- Datum: a cell's axis and the top face of its wound roll, height 0.
- This conductor joins the cathode's aluminium foil to an aluminium plate in the cell's lid. It carries 12 A, its third of the cell's 35 A, and 30 A for 10 s.
- Foil: bare over a width of 4, from 2 to 45 below the datum, at radius 6.0.
- An insulator 0.2 thick lies on the roll, with a slot from radius 5.7 to 12.3.
- Plate: underside at height 2.9. Its middle, 5.8 across, must stay free, as must four 3.5 gas holes on a 14 circle, 45 degrees either side of the tab's line.
- A plastic ring under the plate narrows to radius 10.75.
- Two more conductors, 0.2 thick and 0.25 where wrapped, come up through the same slot at radii 9.8 and 11.7 and share its weld.
- The lid is held on edge beside the can while it is welded, then swung in.
- Needed: 5 million a year.

Both ends meet aluminium, so the tab is aluminium 1050-H14, cut from strip 4 wide and 0.2 thick. The pulse gives 30 / 0.8 = 37.5 A/mm², which is acceptable only for a short time and needs a test.

The lid has to stand aside for welding, which asks for spare length. The tab therefore runs across the axis, turns back at radius 10 on the far side and ends 3.5 from the axis. About 24 mm is free outside the roll. At the fold its corners reach radius 10.2, clear of the plastic ring.

The end lies flat against the plate, between the gas holes and outside the free middle. The lower run sits at 0.5, which leaves room for a 0.3 bend above the insulator. The fold's outer radius is 1.0, and the 2.0 left between its two runs takes the other two conductors.

CAD program (CadQuery, mm):

```python
"""Inner positive tab.

The origin is the middle of the tab's inner face, level with the roll's top face.
The cell's axis is parallel to Z, at Y = -6.03.
"""

import cadquery as cq

CELL_H = 71
SLEEVE_T = 0.1
WASHER_T = 0.4
FLOOR_T = 1
MOUTH_T = 0.5
GASKET_WALL = 0.6
CAP_T = 0.8
DISC_T = 0.45
SPACER_T = 0.7
PLATE_T = 0.8
CORE_D = 4
ROLL_H = 61.2
SEPARATOR_T, FOIL_T = 0.025, 0.02
CATHODE_COAT, ANODE_COAT = 0.037, 0.053  # on each face; the hard carbon holds 1.15 times the cathode's charge
PLIES = 7
TAB_W, TAB_T, TAB_BEND, TAB_LAP = 4, 0.2, 0.3, 45
NEGATIVE_T = 0.3  # the nickel tabs are thicker than the aluminium ones, for the pulse current
POSITIVE_TURNS = (2, 4, 5)  # the turns that carry a tab
FOLD_Y, PAD_Y = -10, -3.5  # of the positive tabs
TAPE_T = 0.05
WRAP_T = 0.025
TOP_T = 0.2
BOTTOM_T = 0.7
Z_CRIMP = CELL_H - SLEEVE_T - WASHER_T
Z_HEM = Z_CRIMP - MOUTH_T - GASKET_WALL
Z_CAP = Z_HEM - DISC_T - CAP_T
Z_DISC = Z_CAP - DISC_T
Z_PLATE = Z_DISC - SPACER_T - PLATE_T
Z_FLOOR = SLEEVE_T + FLOOR_T
Z_ROLL = Z_FLOOR + NEGATIVE_T + BOTTOM_T
Z_ROLL_TOP = Z_ROLL + ROLL_H
SEPARATOR_TURN = PLIES * SEPARATOR_T
CATHODE_TURN = PLIES * (FOIL_T + 2 * CATHODE_COAT)
ANODE_TURN = PLIES * (FOIL_T + 2 * ANODE_COAT)
PITCH = CATHODE_TURN + ANODE_TURN + 2 * SEPARATOR_TURN
CATHODE_R = CORE_D / 2 + SEPARATOR_TURN
POSITIVE_Y = [CATHODE_R + turn * PITCH + TAPE_T + WRAP_T for turn in POSITIVE_TURNS]
WRAPPED_T = TAB_T + 2 * WRAP_T
RUN_Z = [TOP_T + TAB_BEND + k * WRAPPED_T for k in range(len(POSITIVE_TURNS))]

k = 0

low, high = RUN_Z[k], Z_PLATE - Z_ROLL_TOP - k * TAB_T
fold, end, bend = FOLD_Y + k * WRAPPED_T - POSITIVE_Y[k], PAD_Y - POSITIVE_Y[k], (high - low) / 2 - TAB_T
inner_bend = bend - TAB_T
outer_bend = TAB_BEND + TAB_T

tab = (
    cq.Workplane("YZ")
    # one face of the sheet, from the pad down to the lap
    .moveTo(end, high)
    .lineTo(fold + bend, high)
    .tangentArcPoint((-bend, -bend))
    .lineTo(fold, low + bend)
    .tangentArcPoint((bend, -bend))
    .lineTo(-TAB_BEND, low)
    .tangentArcPoint((TAB_BEND, -TAB_BEND))
    .lineTo(0, -TAB_LAP)
    # and back along the other face
    .lineTo(TAB_T, -TAB_LAP)
    .lineTo(TAB_T, low - TAB_BEND)
    .tangentArcPoint((-outer_bend, outer_bend))
    .lineTo(fold + bend, low + TAB_T)
    .tangentArcPoint((-inner_bend, inner_bend))
    .lineTo(fold + TAB_T, high - bend)
    .tangentArcPoint((inner_bend, inner_bend))
    .lineTo(end, high - TAB_T)
    .close()
    .extrude(TAB_W / 2, both=True)
)

result = tab
```
